A robot arm has to stand on a customer's bench without drilling. This piece goes between the arm's foot and the bench top, and two G-clamps hold it at the bench edge.

Datum: the foot's centre, with the bench edge running along Y at X +55. The foot is 107 mm across and 7 mm thick at its screws. It takes four M5 x 14 screws on a 96 mm circle at 45°, 135°, 225° and 315°, and two 4 x 10 mm pins on that circle at 90° and 255°, which must stand 3.5 mm proud. The clamps press 4 kN each through 18 mm round anvils at (9, ±67). Stay within 130 x 180 mm of bench top. The arm can twist or tip the piece with 120 N m. Indoor use; nothing may stick out underneath. We need 1,500 a year.

A flat plate does the job: 6061-T6, laser-cut, tapped, reamed and painted. It measures 110 x 160 mm with 6 mm corners. The length puts the whole of each anvil on the plate, 5 mm clear of the foot.

Thickness is 8 mm. The M5 screws reach 14 − 7 = 7 mm into it, so they get 1.4 diameters of thread and stop 1 mm short of the bench. The pins are pressed 6.5 mm deep.

Bending is mild. When the arm tips along the plate, it pivots on one end and pulls on the far clamp with 120 / 0.147 = 816 N. That acts 33 mm from the nearest screws, a moment of 27 N m. Across 100 mm of width, less the two screw holes, the stress is 27,000 × 6 / (100 × 8²) = 25 MPa.

Tipping over the bench edge is harder on the plate. The clamps stand only 55 − 9 = 46 mm from that edge, so each holds 120 / 0.046 / 2 = 1,304 N, well under its 4 kN. The moment at the screws is then up to 43 N m and the stress 40 MPa, where 6061-T6 yields at about 240 MPa.

Friction alone holds the twist. The clamps stand 67.6 mm from the centre, so the plate's underside needs a friction coefficient of 120 / (2 × 4,000 × 0.0676) = 0.22. A dry wooden bench gives about 0.3, and the anvils add some grip of their own; a wet or oily bench must be wiped first.

The model, in CadQuery:

```python
"""Table plate. The origin lies under the foot's centre, on the bench top; the foot stands at z = 8."""

import math
import cadquery as cq

PLATE_X, PLATE_Y, PLATE_T, PLATE_CORNER = 110, 160, 8, 6
FOOT_DOWEL_ANGLES = (90, 255)
FOOT_BOLTS = 48
PIN_TIGHT = 3.98
FOOT_BOLT_D = 5


def sin(a):
    return math.sin(math.radians(a))


def cos(a):
    return math.cos(math.radians(a))


def polar(r, a):
    return (r * cos(a), r * sin(a))


DIAGONALS = (45, 135, 225, 315)

result = (
    cq.Workplane("XY")
    .box(PLATE_X, PLATE_Y, PLATE_T, centered=(True, True, False))
    .edges("|Z")
    .fillet(PLATE_CORNER)
    .faces(">Z")
    .workplane(origin=(0, 0, PLATE_T))
    .pushPoints([polar(FOOT_BOLTS, a) for a in DIAGONALS])
    .hole(FOOT_BOLT_D)
    .faces(">Z")
    .workplane(origin=(0, 0, PLATE_T))
    .pushPoints([polar(FOOT_BOLTS, a) for a in FOOT_DOWEL_ANGLES])
    .hole(PIN_TIGHT)
)
```
